- Thirty thousand a year are needed, five to each therapy glove.
- Each joins a thin air line inside a small housing to a soft tube outside it.
- Datum: the inner end; x runs outward along the axis.
- The air line is 2.5 mm outside and 1.5 mm inside, and is bonded in.
- The housing's wall is 1.5 mm thick and curved, with its outer face at x = 6 on the axis. It is split through the axis, so the part is laid in from above. The hole is 5.0 mm across.
- The soft tube is 6.5 mm outside and 3.5 mm inside. It is pushed on by hand and must come off for service.
- The next connector's axis is 7 mm away at the wall, and the two axes close in on each other inward, at 24°.
- Air: -70 to +160 kPa, with a proof pressure of 200 kPa. That pushes the tube off with about 3 N.

The housing opens through the axis, so the wall itself can hold the connector. Two flanges, 6.2 mm across, straddle it with 2.05 mm between them. The part needs no thread, nut or glue there, and still clears its neighbour.

Inside, a socket 4 mm deep takes the air line, with a lead-in and a few hundredths of room for cement. Its shoulder stops the line, and a bore of 1.4 to 1.6 mm carries on at about the line's own size.

Outside, a barb 7 mm long swells to 4.5 mm in the tube's bore of 3.5. That grips against 3 N, yet a hand can pull it off. The tube butts on the outer flange.

It is moulded in PC-ABS, parted along the axis, with a core pin from each end. The socket's wall is about 1.1 mm and the barb's tip 0.9.

The part in FreeCAD (millimetres):

```python
"""Tube connector."""

import FreeCAD as App
import Part
from FreeCAD import Vector

BARB = ((0, 2.3), (0.3, 2), (3.6, 2), (3.8, 2.25), (7, 1.72))  # (x, r): for tube of 3.5 bore
BARB_BORE = 1.5
HUB_R = 18.5
HUB_WALL = 1.5
PORT_START, PORT_D, PORT_FLANGE, SOCKET_L = 12.5, 4.8, 6.2, 4
LINE_D = 2.5
LINE_BORE = 1.5


def turned_body(profile):
    """A solid of revolution about the x axis, from the (x, radius) points of a closed profile."""
    points = [Vector(x, radius, 0) for x, radius in profile]
    face = Part.Face(Part.makePolygon(points + points[:1]))
    return face.revolve(Vector(0, 0, 0), Vector(1, 0, 0), 360)


BARB_L = BARB[-1][0]
PORT_END = HUB_R + 1 - PORT_START  # the tube butts on the connector's outer flange
CONNECTOR_AIR = [(0, LINE_D / 2 + 0.25), (0.4, LINE_D / 2 + 0.07), (SOCKET_L, LINE_D / 2 + 0.03), (SOCKET_L, LINE_BORE / 2 - 0.05), (PORT_END + BARB_L, BARB_BORE / 2 + 0.07)]
WALL_IN, WALL_OUT, FLANGE_T = HUB_R - HUB_WALL - 0.45 - PORT_START, HUB_R + 0.1 - PORT_START, 1.5  # the housing's wall lies between the connector's flanges

r, flange = PORT_D / 2, PORT_FLANGE / 2
outside = [(0, r), (WALL_IN - FLANGE_T, r), (WALL_IN - FLANGE_T, flange), (WALL_IN, flange), (WALL_IN, r), (WALL_OUT, r), (WALL_OUT, flange), (PORT_END, flange), *((PORT_END + x, b) for x, b in BARB)]

result = turned_body(outside + CONNECTOR_AIR[::-1])
Part.show(result)
```
